- Backs the rubber pad on each finger of a robot's gripper.
- Pad: 26 mm along the finger, 24 mm across it and 3 mm thick, glued on. It needs support over its whole area and a flat face to stick to.
- Finger: a bar 8 mm wide with a flat face. It has two M3 threads 14 mm apart on its centreline, placed evenly about the pad's middle and 5.8 mm deep.
- Load: 27 N of grip without end, 40 N for short spells. A round object may bear on one edge of the pad.
- It must come off when a pad is worn.
- Four a year.

The finger is only 8 mm wide and the pad 24, so the jaw has to carry 8 mm of overhang on each side. With 40 N right at one edge, the bending is 0.32 N m, about 8 MPa in a 3.04 mm plate. Strength leaves plenty over.

The screws set the thickness. Their heads must lie below the face so that the pad sticks flat, and an M3 countersink is 1.9 mm deep, more than 1.5 mm sheet can hold. In 3.04 mm an M3 x 8 screw still reaches 5 mm into the finger and stops short of the thread's end.

So it is a plain 26 x 24 mm rectangle of 6061, laser-cut with 2 mm corners and countersunk twice. To change a pad, the old one is peeled off to reach the screws.

The part in build123d (millimetres):

```python
"""Finger jaw. Backs the pad, which is wide enough to keep a round load from swivelling."""

import math
from build123d import *

SHEET = 3.04
CLEAR = {2.5: 2.9, 3: 3.4, 4: 4.5, 5: 5.5}  # ISO 273 medium
PAD = (26, 24, 3)
JAW_SCREWS = [(-7, 0), (7, 0)]
TOP = (Align.CENTER, Align.CENTER, Align.MAX)
CUT = Mode.SUBTRACT
OVER = Rot(180, 0, 0)


def spots(points, z=0, under=False):
    return [Pos(x, y, z) * OVER if under else Pos(x, y, z) for x, y in points]


def outline(points):
    """A face through points; a point in a list of its own is the middle of an arc."""
    edges, ring = [], [*points, points[0]]
    for k, point in enumerate(points):
        if isinstance(point, list):
            edges.append(Edge.make_three_point_arc(ring[k - 1], point[0], ring[k + 1]))
        elif not isinstance(ring[k + 1], list) and math.dist(point, ring[k + 1]) > 1e-6:
            edges.append(Edge.make_line(point, ring[k + 1]))
    return Face(Wire(edges))


def sunk(places, screw, depth=None):
    """Countersinks for ISO 10642 heads."""
    with Locations(*places):
        Cylinder(CLEAR[screw] / 2, depth or 50, align=TOP, mode=CUT)
        Cone(screw / 2, 1.12 * screw, 0.62 * screw, align=TOP, mode=CUT)


def up(face, z0, z1, mode=Mode.ADD):
    """Extrudes a face of the XY plane from z0 to z1."""
    extrude(Pos(0, 0, z0) * face, z1 - z0, dir=(0, 0, 1), mode=mode)


def rounded(points, r):
    """A polygon with all its corners rounded."""
    face = outline(points)
    return face.fillet_2d(r, face.vertices())


def oblong(x0, y0, x1, y1, r):
    return rounded([(x0, y0), (x1, y0), (x1, y1), (x0, y1)], r)


def case(size, r, at=(0, 0), z=0):
    """Adds a box with rounded upright edges."""
    up(Pos(*at) * oblong(-size[0] / 2, -size[1] / 2, size[0] / 2, size[1] / 2, r), z, z + size[2])


with BuildPart() as p:
    case((*PAD[:2], SHEET), 2)
    sunk(spots(JAW_SCREWS, SHEET), 3)

result = p.part
```
